Each small quadcopter has four sensors that look out horizontally, and each needs a little circuit board to stand it upright on a deck: 12,000 a year. The sensor is 4.9 mm wide, 2.5 mm high and 1.56 mm deep, with its middle 2.1 mm above the deck's top face. Measured from the middle of the foot, the deck offers five solder lands at 1.2 mm pitch, which run under the foot, and two plated holes of 1.55 mm diameter at 4.85 mm to each side. The deck is 0.8 mm thick with a battery pressed against its underside, and offers 12.8 mm of width here. The sensor takes knocks when the aircraft hits a wall, and must stay square to the deck.

Five electrical joints and a firm stand are wanted from one small piece. A routed FR4 board gives both without a connector.

Five plated half holes, 0.5 mm in diameter, sit in the foot at 1.2 mm pitch. Solder climbs from the deck's lands into them, where it can be inspected. Such joints would peel if they took the knocks alone, so two pegs go into the deck's plated holes and are soldered there.

The board is 0.8 mm thick. A peg 1.3 mm wide would measure 1.53 mm across its corners and enter the 1.55 mm hole only at nominal size. Boards vary by 10% in thickness, and routed edges and plated holes by 0.1 mm: a peg of 1.4 x 0.88 mm measures 1.65 mm across its corners, 0.2 mm too much for a 1.45 mm hole. A peg 0.7 mm long would nominally end inside the deck, but one of 0.8 mm in a 0.72 mm deck stands 0.08 mm out against the battery. The pegs are therefore 0.9 mm wide and 0.5 mm long. At worst they measure 1.33 mm across the corners and end 0.12 mm inside the deck. Pegs as loose as this don't keep the board from leaning, and the sensor brings its weight about 0.4 mm forward, to the very edge of the foot. A jig must therefore hold the board square to the deck until the solder has set. The model below includes no jig.

The body is 10.6 mm wide, flush with the pegs' outer edges, and 3.8 mm high, which leaves 0.45 mm above the sensor. A 0.5 mm radius relief beside each peg's inner edge lets the router finish the corner, so the foot sits flat on the deck.

The part in CadQuery (millimetres):

```python
"""Range sensor board. Its foot (y = 0) stands on the range deck's lands, a half hole on each; the two pegs locate it and take the knocks.
A jig, not included here, must hold it square to the deck until the solder has set."""

import cadquery as cq

ROUTER_R = 1
DECK_T = 0.8
UPRIGHT_W = 10.6
UPRIGHT_H = 3.8
PEG_W = 0.9  # the corners of the largest peg clear the smallest plated hole
PEG_L = 0.5  # ends inside the thinnest deck, clear of the battery
PEG_SPAN = UPRIGHT_W - PEG_W
LAND_PITCH, LAND_COUNT, HALF_HOLE = 1.2, 5, 0.5  # plated half holes in an upright's foot


def upright_blank():
    pegs = (
        cq.Workplane("XY", origin=(0, -PEG_L / 2, 0))
        .rarray(PEG_SPAN, 1, 2, 1)
        .rect(PEG_W, PEG_L)
        .extrude(DECK_T)
    )
    return (
        cq.Workplane("XY")
        .box(UPRIGHT_W, UPRIGHT_H, DECK_T, centered=(True, False, False))
        .rarray(PEG_SPAN - PEG_W - ROUTER_R, 1, 2, 1)
        .circle(ROUTER_R / 2)
        .cutBlind(DECK_T)  # relief for the router
        .union(pegs)
    )


blank = upright_blank()
board = (
    blank
    .rarray(LAND_PITCH, 1, LAND_COUNT, 1)
    .circle(HALF_HOLE / 2)
    .cutBlind(DECK_T)
)

result = board
```
